This gear turns the rotary valve of a laboratory doser at half its own speed, running at 50 rpm with up to 0.45 N m, in short moves all day. It meshes with an acetal wheel of 40 teeth, module 0.8 and 20 degree pressure angle, 5 mm wide, whose axis is 24 mm away and whose lower face lies 9 mm above the motor's mounting face. The motor's shaft is 4 mm across and ends 18.5 mm above that face, with a flat 1.5 mm from its axis over the last 10 mm; posts stand 12.6 mm from the shaft's axis, and 300 gears are needed a year.

Half the wheel's 40 teeth gives 20, and 0.8 × 60 / 2 is the 24 mm between the axes. At the 8 mm pitch radius, 0.45 N m is 56 N on the teeth.

I use brass C360: it hobs and taps cleanly, and runs well on acetal without grease. The teeth are 4.5 mm wide, a little less than the wheel's 5 mm, and are cut 0.06 mm thin for backlash. Their tips reach 8.8 mm, well inside the posts.

The shaft's flat begins 8.5 mm above the motor, so a hub can use it. The hub is 11 mm across, below the 14 mm root circle, and the hob runs out freely above it. It brings the height to 9.5 mm, level with the shaft's end. An M2.5 set screw at 7 mm height bears on the flat; a screw 4 mm long ends flush with the hub. The blank is turned and its 4 mm bore reamed before hobbing, so that the teeth run true to it.

The model, in CadQuery:

```python
"""Valve pinion. Heights count from its lower face, which lies level with the wheel's, 9 mm above the motor's mounting face."""

import math
import cadquery as cq

LEAD_IN = 0.3
MODULE = 0.8
PINION_TEETH = 20
BACKLASH = 0.06
PINION_FACE = 4.5
GEARMOTOR_SHAFT = 4
PINION_HUB, PINION_H, PINION_GRUB = 11, 9.5, 7
SET_SCREW = 2.5


def gear_outline(teeth):
    """Involute teeth of 20 degrees, the first on the x axis."""
    pitch_r, pressure = MODULE * teeth / 2, math.radians(20)
    base, tip, root = pitch_r * math.cos(pressure), pitch_r + MODULE, pitch_r - 1.25 * MODULE
    involute = lambda a: math.tan(a) - a
    half = lambda r: (math.pi * MODULE / 2 - BACKLASH) / (2 * pitch_r) + involute(pressure) - involute(math.acos(min(base / r, 1)))
    at = lambda r, a: (r * math.cos(a), r * math.sin(a))
    radii = [root + (tip - root) * k / 5 for k in range(6)]
    outline = cq.Workplane("XY")
    for k in range(teeth):
        a, step = 2 * math.pi * k / teeth, 2 * math.pi / teeth
        outline = (
            outline.spline([at(r, a - half(r)) for r in radii])
            .threePointArc(at(tip, a), at(tip, a + half(tip)))
            .spline([at(r, a + half(r)) for r in reversed(radii)])
            .threePointArc(at(root, a + step / 2), at(root, a + step - half(root)))
        )
    return outline.close()


hub = cq.Workplane("XY").circle(PINION_HUB / 2).extrude(PINION_H).faces(">Z").edges().chamfer(LEAD_IN)

set_screw = (
    cq.Workplane("YZ", origin=(PINION_HUB / 2, 0, PINION_GRUB))
    .circle(SET_SCREW / 2)
    .extrude(-((PINION_HUB - GEARMOTOR_SHAFT) / 2 + 0.6))
)

pinion = (
    gear_outline(PINION_TEETH)
    .extrude(PINION_FACE)
    .union(hub)
    .cut(cq.Workplane("XY").circle(GEARMOTOR_SHAFT / 2).extrude(PINION_H))
    .edges(cq.selectors.BoxSelector((-3, -3, -1), (3, 3, 1), boundingbox=True))
    .chamfer(LEAD_IN)
    .cut(set_screw)
)

result = pinion
```
